We need a conductor from the breaker's middle pole to the second busbar down, and the bar above it is another phase. It works as a pair with a second leaf nested inside it; together they carry 1,600 A. Quantity: 1,200 a year.

Origin: middle of the second bar's front face. That bar is 60 mm high and takes three M10 bolts at 28 pitch, with 25 mm washers. The upper bar is the same size, 87 mm higher, its face in the same plane. Keep 19 mm of air to it.

The breaker terminal's rear face lies 183 mm forward, with four M12 holes on a 44.45 square centred 19.5 above the origin. The case begins 26.5 below. Neighbouring risers are 115 mm away, centre to centre.

Two insulating ties, each with two M12 bolts 44.45 apart, steady the risers: one in front at 98.5 above, one on top, 105 forward, bearing at 157.5. A fault pushes sideways with 84 kN/m.

The hard part is passing the upper bar. The leaf goes up from the terminal, back over the top and down 40 mm in front of that bar. Only toward that bar's lower edge does the leaf step back at 45° to its own. At that edge, the closest place, 19.7 mm of air remains.

The step can hardly sit lower. The leaf is flat to 14.6 mm above the bolt line, and the 25 mm washers need 12.5.

Flat bar of aluminium 6101, 90 × 10 mm, carries 800 / 900 = 0.9 A/mm² and leaves 25 mm between risers. It has four bends, the tightest 15 mm inside, so it is bent soft and aged to T6 afterwards, then drilled and tinned.

About 219 mm of riser runs free between the top tie and the bar. With a section modulus of 20,400 mm³ for both leaves at the tie holes, a fault gives roughly 84 × 219² / 10 / 20,400 = 20 MPa.

The model, in CadQuery:

```python
"""Outer riser B.

The origin lies 60 behind the front face of its bar, at the bar's mid-height and on the leaf's centre line. Y runs backward, Z up.
"""

import math
import cadquery as cq

BUS_Z = 1076
BAR_W, BAR_T, BAR_PITCH, BAR_Y = 60, 10, 87, -50
BAR_Z = [BUS_Z + (1.5 - i) * BAR_PITCH for i in range(4)]
BAR_FACE = BAR_Y - BAR_T
RISER_W, RISER_T, RISER_R, RISER_TOP, RISER_STEP, RISER_KNEE = 90, 10, 16, 1267, 40, 24
BRACE_Z = 1218
BRACE_Y = -165
RISER_BOLTS = (-28, 0, 28)
RISER_HOLE = 11
LAP_HOLE = 14.5
BREAKER_Z = 952
RAIL_Y = -202
BACK_SHEET = 1
CASE_BACK = -20
BREAKER_Y = RAIL_Y - BACK_SHEET + CASE_BACK
TERMINAL_Z = 20
TANG_Y = 187
NEMA = 44.45
NEMA_4 = [(i * NEMA / 2, j * NEMA / 2) for i in (-1, 1) for j in (-1, 1)]
ANGLE_H = 76

RISER_FRONT, RISER_BACK, RISER_TANG = BREAKER_Y - TERMINAL_Z + RISER_T, BAR_FACE - RISER_T, BREAKER_Z + TANG_Y
RISER_LAPS = [(x, z + RISER_TANG) for x, z in NEMA_4] + [(x, BRACE_Z) for x in (-NEMA / 2, NEMA / 2)]
RISER_TIES = [(x, BRACE_Y) for x in (-NEMA / 2, NEMA / 2)]

# The two faces of the leaf, as (y, z) from that origin; it steps out past the bar above.
z = BAR_Z[1]
top, foot = RISER_TOP - z, RISER_TANG - ANGLE_H / 2 - z
knee, drop = RISER_KNEE + 1, RISER_BACK - RISER_STEP
miter = RISER_T * math.tan(math.radians(22.5))
inside = [
    (RISER_FRONT, foot),
    (RISER_FRONT, top),
    (drop, top),
    (drop, knee + RISER_STEP),
    (RISER_BACK, knee),
    (RISER_BACK, -BAR_W / 2),
]
outside = [
    (RISER_FRONT - RISER_T, foot),
    (RISER_FRONT - RISER_T, top + RISER_T),
    (drop + RISER_T, top + RISER_T),
    (drop + RISER_T, knee + RISER_STEP + miter),
    (BAR_FACE, knee + miter),
    (BAR_FACE, -BAR_W / 2),
]

leaf = (
    cq.Workplane("YZ", origin=(-RISER_W / 2, 0, 0))
    .polyline(inside + outside[::-1])
    .close()
    .extrude(RISER_W)
)

# The outer is bent a little tighter, so that their flats meet.
bend = RISER_R + RISER_T - 1
radii = [bend] * 4 + [bend + RISER_T, bend + RISER_T, bend - RISER_T, bend + RISER_T]
for (y, height), radius in zip(inside[1:-1] + outside[1:-1], radii):
    leaf = leaf.edges(cq.selectors.NearestToPointSelector((0, y, height))).fillet(radius)

lap_holes = (
    cq.Workplane("XZ", origin=(0, RISER_FRONT + RISER_T, 0))
    .pushPoints([(x, h - z) for x, h in RISER_LAPS])
    .circle(LAP_HOLE / 2)
    .extrude(2 * RISER_T)
)
bar_holes = (
    cq.Workplane("XZ", origin=(0, RISER_BACK + RISER_T, 0))
    .pushPoints([(step, 0) for step in RISER_BOLTS])
    .circle(RISER_HOLE / 2)
    .extrude(2 * RISER_T)
)
tie_holes = (
    cq.Workplane("XY", origin=(0, 0, top - RISER_T))
    .pushPoints(RISER_TIES)
    .circle(LAP_HOLE / 2)
    .extrude(2 * RISER_T)
)

result = leaf.cut(lap_holes).cut(bar_holes).cut(tie_holes)
```
